We need a lid for a flat actuator housing, 65 x 115 mm with 0.5 mm corners. It closes the open side and comes off for service. Measured from the housing's front corner on the datum side, the rim has M2 threads at (7, 2.5), (29, 2.5), (7, 112.5) and (62, 83). It rests on the rim, and the widest opening below it is 61 mm.

The motor's iron lies 0.5 mm below the inner face and leaks some magnetic field. A firm thumb, about 20 N, must not press the lid on to it. The next unit may sit close against it, so nothing may stand proud outside. Thickness up to 1.5 mm is available. Dry indoor use, 300 a year.

A flat sheet is enough, laser cut to the housing's outline and nickel plated. Steel is chosen because it catches part of the motor's stray field, which aluminium would let through.

The thickness is 1 mm. A 20 N thumb in the middle of the 61 mm opening bends it by about 0.18 x 20 x 61² / (207,000 x 1³) = 0.06 mm. At half the thickness the figure is eight times as large, about 0.5 mm, which uses up the whole gap.

The screws must lie flush in that 1 mm. Small heads of 3.5 mm need a countersink of 3.6 mm, which is 0.7 mm deep over the 2.2 mm hole and leaves 0.3 mm of straight edge. A normal M2 countersink of 4.4 mm would be 1.1 mm deep and cut right through.

The part in build123d (millimetres):

```python
"""Cover, drawn upside down: its outside is at z = 0, and the housing lies toward +z."""

from build123d import *

WIDTH = 65
LENGTH = 115
COVER_T = 1
CORNER_R = 0.5
ROD_X = 18
SIDE_BOSS_Y = 83
COVER_SCREW_Y, COVER_SCREW_SPAN, COVER_SCREW_HEAD, SMALL_HEAD_RIM = 2.5, 22, 3.5, 0.05
COVER_SCREWS = [(ROD_X - COVER_SCREW_SPAN / 2, COVER_SCREW_Y), (ROD_X + COVER_SCREW_SPAN / 2, COVER_SCREW_Y),
                (ROD_X - COVER_SCREW_SPAN / 2, LENGTH - COVER_SCREW_Y), (62, SIDE_BOSS_Y)]
COVER_SINK = COVER_SCREW_HEAD + 2 * SMALL_HEAD_RIM
M2_CLEAR = 2.2
Z = Vector(0, 0, 1)
ON_FOOT = (Align.CENTER, Align.CENTER, Align.MIN)


def facing(points, way):
    return Locations(*[Plane(p, z_dir=way).location for p in points])


def at_height(spots, z):
    return [(x, y, z) for x, y in spots]


def drill(points, way, d, depth):
    with facing(points, way):
        Cylinder(d / 2, depth, align=ON_FOOT, mode=Mode.SUBTRACT)


def sink(points, way, d):
    """A 90 degree countersink or lead-in, d across at the face."""
    with facing(points, way):
        Cone(d / 2, 0.5, d / 2 - 0.5, align=ON_FOOT, mode=Mode.SUBTRACT)


def outline(corners, plane=Plane.XY):
    """A sketch through corners (x, y) or (x, y, radius)."""
    with BuildSketch(plane) as s:
        with BuildLine():
            Polyline(*[c[:2] for c in corners], close=True)
        make_face()
        for x, y, r in (c for c in corners if len(c) > 2):
            fillet(s.vertices().sort_by_distance((x, y, 0))[0], r)
    return s.sketch


def prism(corners, z0, z1, mode=Mode.ADD):
    extrude(outline(corners, Plane.XY.offset(z0)), z1 - z0, dir=Z, mode=mode)


def rectangle(x, y, r=None):
    return [(a, b, r) if r else (a, b) for a, b in ((x[0], y[0]), (x[1], y[0]), (x[1], y[1]), (x[0], y[1]))]


OUTSIDE = rectangle((0, WIDTH), (0, LENGTH), CORNER_R)

with BuildPart() as p:
    prism(OUTSIDE, 0, COVER_T)
    drill(at_height(COVER_SCREWS, 0), Z, M2_CLEAR, COVER_T)
    sink(at_height(COVER_SCREWS, 0), Z, COVER_SINK)

result = p.part
```
